Above the front door of a truck's steel body, something has to close the gap between the two side walls and hold the hood shut. That is this part; 90 a year.

Take the body's front face, its centre line and the floor as datum. The side walls' 3 mm edges end 300 mm each side of centre, flush with the front face. The door opening ends 848 mm up, and a soft seal sticks to the part's underside there. The hood's rim hangs at 876 mm, over an edge seal made for a 3 mm sheet edge at 870 mm. That seal is squeezed by 2 mm.

In the middle stands the hood lock's keeper, 6 mm thick, on a level face at 851 mm, starting 8 mm behind the front. The lock pulls up on it 25.5 mm behind the front. An eye for the door's check cord is joined on 20 mm behind the front. Someone may heave at the locked hood with 200 N. The surroundings are damp.

The seal and the keeper ask for two faces: an upright edge in front and a level shelf behind it. One bend in 3 mm S235 gives both, matches the walls it is welded to, and needs no tool of its own.

The angle is 600 mm long, 22 mm high and 20 mm deep, so the eye for the door's cord can be welded to its rear edge. Its underside lies at 848 mm, so the shelf's top comes to the keeper's 851 mm. Its front leg ends at 870 mm and takes the edge seal directly.

The heave on the hood bends it upward in the middle. An angle also bows sideways, which leaves an effective second moment of 3,500 mm⁴. With the ends taken as free to turn, 200 N over 600 mm gives 1.2 mm. The lock pulls 24 mm behind the angle's corner, so it also twists the angle. With a torsion constant of 350 mm⁴ and the ends held by their welds, the middle turns by 0.026 rad, which lifts the hood by another 0.6 mm. Together that is 1.8 mm, a little less than the seal's 2 mm of squeeze, and the welded ends will reduce the bending. It is coated after welding.

The model, in FreeCAD:

```python
"""Front rail. x points forward, with the body's front face at x = 788; y = 0 is the centre line and z = 0 the floor."""

import math
import FreeCAD as App
import Part
from FreeCAD import Vector

HALF = 325
JAMB = 767
FRONT = 788
WALL = 3
FALL = 3  # degrees by which hood and door tops fall toward the front
SLOPE = math.tan(math.radians(FALL))
WALL_EDGE = 905
FRONT_DOOR_TOP, WRAP = 848, 25
POST_X = 120


def wall_edge(x):
    return WALL_EDGE - (x - POST_X) * SLOPE


back, top = JAMB + 1, wall_edge(FRONT)
side = WRAP - HALF
bend_x, bend_z = FRONT - 2 * WALL, FRONT_DOOR_TOP + 2 * WALL


def on_bend(radius, angle):
    a = math.radians(angle)
    return Vector(bend_x + radius * math.cos(a), side, bend_z + radius * math.sin(a))


outer = [on_bend(2 * WALL, angle) for angle in (-90, -45, 0)]
inner = [on_bend(WALL, angle) for angle in (0, -45, -90)]
outer_top = Vector(FRONT, side, top)
inner_top = Vector(FRONT - WALL, side, top)
inner_back = Vector(back, side, FRONT_DOOR_TOP + WALL)
outer_back = Vector(back, side, FRONT_DOOR_TOP)

profile = Part.Wire([
    Part.LineSegment(outer_back, outer[0]).toShape(),
    Part.Arc(*outer).toShape(),
    Part.LineSegment(outer[2], outer_top).toShape(),
    Part.LineSegment(outer_top, inner_top).toShape(),
    Part.LineSegment(inner_top, inner[0]).toShape(),
    Part.Arc(*inner).toShape(),
    Part.LineSegment(inner[2], inner_back).toShape(),
    Part.LineSegment(inner_back, outer_back).toShape(),
])
rail = Part.Face(profile).extrude(Vector(0, 2 * (HALF - WRAP), 0))

result = rail
Part.show(result)
```
